On the inner side of the calf, a knee brace needs a bar that hangs from a free hinge and keeps two cuffs in line. Measure from the hinge axis, down the bar.

- Hinge: a flanged bush, 12 mm outside and 4 mm long, pressed into the bar. The thigh's hinge disc is 44 mm across.
- Below 35 mm the bar leans 3° away from the leg.
- Calf plate: two M3 threads, 64 mm apart, centred 87 mm down.
- End cuff: centred 223 mm down, on a plane 8 mm nearer the leg. Its sleeve has a 31.1 x 3.8 mm channel, starts 74 mm above that centre and slides down 60 mm in 10 mm steps. Its lock tooth, 4.2 mm wide and slanted 22°, enters the front edge 2 mm deep, 4.5 mm inside the sleeve's mouth. An M2.5 stop screw sits 26 mm below the centre.

The hinge passes no torque. Allow 50 N toward the leg at the end cuff. It is worn against clothing; 20 a year.

With no knee torque to carry, this bar can be chosen for bending in the press. 6061-T6 sheet, 3.175 mm thick, takes a 10 mm inside radius. At 30.5 mm wide it runs in the sleeve's channel with 0.3 mm on each side.

The worst place is the calf plate's lower screw, with the end cuff slid right out: 50 N x 165 mm over 46 mm³ is about 179 MPa, below the yield of about 276 MPa.

The blank is laser-cut with a 44 mm disc at the hinge, to match its partner. One 3° bend sets the lean. Two opposed 25° bends then step the bar 8 mm toward the leg. They fit between the calf plate's lower screw and the sleeve's mouth, so both cuffs sit on flat metal.

Seven round-ended notches, 4.4 mm wide at 10 mm pitch, give the 60 mm of travel. The bush's bore is reamed and the screw holes are tapped in a jig. Anodising keeps grey marks off clothing.

The part in CadQuery (millimetres):

```python
"""Inner shank upright."""

import cadquery as cq
import math

SHEET, BAR_W, BAR_CORNER = 3.175, 30.5, 4
SHANK_BENDS = [(35, -3, 19)]
HUB_BLEND = 8
POST_PITCH = 64
INNER_BEND_R = 10
CALF_JOGGLE = 25
JOGGLE_CLEAR = 42
HINGE_D = 44
BUSH_D = 12
UPPER_CALF_AT, UPPER_CALF_RADIUS = 93.5, 58
LOWER_CALF_AT, LOWER_CALF_HIGH, LOWER_CALF_RADIUS = 230, 82, 54
DROP = 8
INNER_MOUTH = 74
TIP_INSET = 9
STOP_INSET = 15
NOTCH_PITCH, NOTCHES, NOTCH_W, NOTCH_DEPTH, NOTCH_SLANT = 10, 7, 4.4, 2, 22  # fully round beyond that depth; flanks square to the lever's pivot, so no load lifts it
TOOTH_Y = 4.5


def allowance(angle, radius):
    return math.radians(abs(angle)) * (radius + SHEET / 2)


def bend_centre(y, angle, radius):
    return cq.Vector(0, y - allowance(angle, radius) / 2, radius if angle > 0 else -SHEET - radius)


def after(bends):
    """Where the flat beyond the last of the bends comes to lie."""
    place = cq.Location()
    for y, angle, radius in bends:
        centre = bend_centre(y, angle, radius)
        turn = cq.Location((0, 0, 0), (1, 0, 0), angle)
        place = place * cq.Location(centre) * turn * cq.Location(centre * -1) * cq.Location((0, -allowance(angle, radius), 0))
    return place


def position(bends, start, target):
    """Where the flat beyond the bends begins, as seen from target."""
    return (target.inverse * start * after(bends)).toTuple()[0]


def joggled(bends, start, target, y, angle, back):
    """Two more bends, so far apart that an upright which starts at start comes to lie in the plane of target."""

    def pair(length):
        return [*bends, (y, angle, INNER_BEND_R), (y + length, back, INNER_BEND_R)]

    return pair(20 + position(pair(20), start, target)[2] / math.sin(math.radians(back)))


def flat_y(bends, start, target):
    """What to add to a distance along target, to find it on the blank."""
    return -position(bends, start, target)[1]


def across(radius):
    """From the outer upright's face to the inner one's."""
    return cq.Location((0, 0, -2 * (radius + DROP))) * cq.Location((0, 0, 0), (0, 1, 0), 180)


SHANK = after(SHANK_BENDS)
UPPER_FACE = SHANK * across(UPPER_CALF_RADIUS)
LOWER_FACE = SHANK * across(LOWER_CALF_RADIUS)
INNER_KNEE_BEND = [(SHANK_BENDS[0][0], -SHANK_BENDS[0][1], INNER_BEND_R)]
INNER_SHANK_START = cq.Location((0, 0, 0), (0, 1, 0), 180)
HINGE_DEPTH = -position(INNER_KNEE_BEND, INNER_SHANK_START, UPPER_FACE)[2] / math.cos(math.radians(SHANK_BENDS[0][1]))
INNER_SHANK_START = INNER_SHANK_START * cq.Location((0, 0, HINGE_DEPTH))
INNER_CALF_Y = UPPER_CALF_AT + flat_y(INNER_KNEE_BEND, INNER_SHANK_START, UPPER_FACE)
INNER_SHANK_BENDS = joggled(INNER_KNEE_BEND, INNER_SHANK_START, LOWER_FACE, INNER_CALF_Y + JOGGLE_CLEAR - 1.5, -CALF_JOGGLE, CALF_JOGGLE)
INNER_ANKLE_Y = LOWER_CALF_AT + flat_y(INNER_SHANK_BENDS, INNER_SHANK_START, LOWER_FACE)

NOTCH_REACH = NOTCH_DEPTH / math.cos(math.radians(NOTCH_SLANT))


def holes(points, d):
    return cq.Workplane("XY").pushPoints(points).circle(d / 2).extrude(-SHEET)


def slider_bar():
    """The bar on which a sleeve slides: rounded tip, notches in its front edge, and the tapped hole of the stop screw."""
    tip = INNER_ANKLE_Y + LOWER_CALF_HIGH / 2 - TIP_INSET
    mouth = INNER_ANKLE_Y - INNER_MOUTH
    notches = (
        cq.Workplane("XY")
        .pushPoints([(-BAR_W / 2, mouth + TOOTH_Y + k * NOTCH_PITCH) for k in range(NOTCHES)])
        .slot2D(2 * NOTCH_REACH + NOTCH_W, NOTCH_W, NOTCH_SLANT)
        .extrude(-SHEET)
    )
    return (
        cq.Workplane("XY")
        .center(0, tip / 2)
        .rect(BAR_W, tip)
        .extrude(-SHEET)
        .edges("|Z and >Y")
        .fillet(BAR_CORNER)
        .cut(notches)
        .cut(holes([(0, INNER_ANKLE_Y + LOWER_CALF_HIGH / 2 - STOP_INSET)], 2.5))
    )


def inner_shank_blank():
    corner_y = math.sqrt(HINGE_D**2 - BAR_W**2) / 2
    corners = cq.selectors.BoxSelector(
        (-BAR_W / 2 - 0.5, corner_y - 0.5, -SHEET), (BAR_W / 2 + 0.5, corner_y + 0.5, 0)
    )
    return (
        slider_bar()
        .union(cq.Workplane("XY").circle(HINGE_D / 2).extrude(-SHEET))
        .edges("|Z")
        .edges(corners)
        .fillet(HUB_BLEND)
        .cut(holes([(0, 0)], BUSH_D))
        .cut(holes([(0, INNER_CALF_Y - POST_PITCH / 2), (0, INNER_CALF_Y + POST_PITCH / 2)], 3))
    )


def fold(blank, bends):
    """The blank, bent along lines across its bar."""
    edges = [-200, *[y + side * allowance(angle, radius) / 2 for y, angle, radius in bends for side in (-1, 1)], 500]

    def flat(k):
        y0, y1 = edges[2 * k], edges[2 * k + 1]
        band = cq.Workplane("XY").box(200, y1 - y0, 20).translate((0, (y0 + y1) / 2, 0))
        return cq.Workplane(obj=blank.intersect(band).val().moved(after(bends[:k])))

    folded = flat(0)
    for k, (y, angle, radius) in enumerate(bends):
        axis_z = bend_centre(y, angle, radius).z + SHEET / 2
        knee = (
            cq.Workplane("XZ", origin=(0, edges[2 * k + 1], -SHEET / 2))
            .rect(BAR_W, SHEET)
            .revolve(abs(angle), (0, axis_z, 0), (math.copysign(1, angle), axis_z, 0))
        )
        folded = folded.union(cq.Workplane(obj=knee.val().moved(after(bends[:k])))).union(flat(k + 1))
    return folded


result = fold(inner_shank_blank(), INNER_SHANK_BENDS)
```
